Design the shaft that guides the spinning bell of a drone motor; 320,000 are needed a year. Heights run from the motor's mounting face. Two 6003 bearings (17 mm bore) sit at 7–17 and 39–49 mm. The bell is a press fit on the shaft, with a 17 mm bore from 49 to 69 mm. Above it, the propeller clamp centres on a 21 mm diameter. Below the lower bearing come a 1.4 mm wave spring, a 0.8 mm shim and a DIN 471 circlip for 17 mm. A fixed aerial stem, 9.4 mm thick, must pass up the middle without touching. Thrust reaches 290 N either way and gusts tilt the propeller with 20 N m. Drive torque passes from bell to clamp directly.

With no drive torque to carry, the shaft only has to hold the bell true and take thrust and tilting. An 11 mm bore leaves 0.8 mm all round the aerial. The remaining section has a modulus of 397 mm³, so 20 N m gives 50 MPa at the upper bearing.

It is turned from 42CrMo4 bar, drilled and grooved in one chucking, so bore, seats and groove share one axis. The seats are then ground. The journals are 16.99 mm and slide into the bearings, which lets the wave spring move the inner ring. The bell's seat is 17.04 mm and grips its bore.

A head 21 mm across and 2 mm thick lies on top of the bell. When lift pulls the bell away from the mount, the head carries the shaft with it, so thrust does not rest on the press fit alone. The same head centres the propeller clamp. The circlip groove is 16.2 mm in diameter and 1.1 mm wide.

A grinding wheel cannot form a sharp corner between the bell's seat and the head; the radius it leaves would hold the head off the square edge of the bell's bore. The seat therefore has an undercut against the head, 2 mm wide and 0.2 mm deep, turned before grinding with a corner radius of at most 0.1 mm. Below it, 17 mm of full seat grip the bell.

The model, in build123d:

```python
"""Motor shaft."""

from build123d import *

PRESS = 0.04  # interference of the shaft in the bell's bore
SHAFT_D, SHAFT_BORE, SHAFT_END, SHAFT_HEAD = 17, 11, 2, (21, 2)
BEARING_Z = (7, 39)
JOURNAL_D = SHAFT_D - 0.01
HUB_TOP = 49
SHIM_T = 0.8
GROOVE_D = 16.2
PRELOAD_T = 1.4  # a wave spring loads both bearings with more than the rotor's full thrust
SHIM_Z = BEARING_Z[0] - PRELOAD_T - SHIM_T
BELL_TOP = 69


def outline(points, r=0):
    points = [tuple(p)[:2] for p in points]
    clockwise = sum((b[0] - a[0]) * (b[1] + a[1]) for a, b in zip(points, points[1:] + points[:1])) > 0
    with BuildSketch() as s:
        Polygon(*(points[::-1] if clockwise else points), align=None)
        if r:
            fillet(s.vertices(), r)
    return s.sketch


def turned(*profile):
    """A profile of (radius, height) revolved about Z."""
    with BuildPart() as f:
        revolve(Plane.XZ * outline(profile), Axis.Z)
    return f.part


GROOVE_TOP, GROOVE_W = SHIM_Z + 0.1, 1.1
UNDERCUT_W, UNDERCUT_D = 2, 0.2  # the grinding wheel runs out here, so that the head lies flat on the bell

r, seat, g, (head, t) = JOURNAL_D / 2, (SHAFT_D + PRESS) / 2, GROOVE_D / 2, SHAFT_HEAD

result = turned((SHAFT_BORE / 2, SHAFT_END), (r - 0.5, SHAFT_END), (r, SHAFT_END + 0.5), (r, GROOVE_TOP - GROOVE_W), (g, GROOVE_TOP - GROOVE_W), (g, GROOVE_TOP), (r, GROOVE_TOP),
              (r, HUB_TOP), (seat, HUB_TOP + 1), (seat, BELL_TOP - UNDERCUT_W), (seat - UNDERCUT_D, BELL_TOP - UNDERCUT_W), (seat - UNDERCUT_D, BELL_TOP), (head / 2, BELL_TOP), (head / 2, BELL_TOP + t), (SHAFT_BORE / 2, BELL_TOP + t))
```
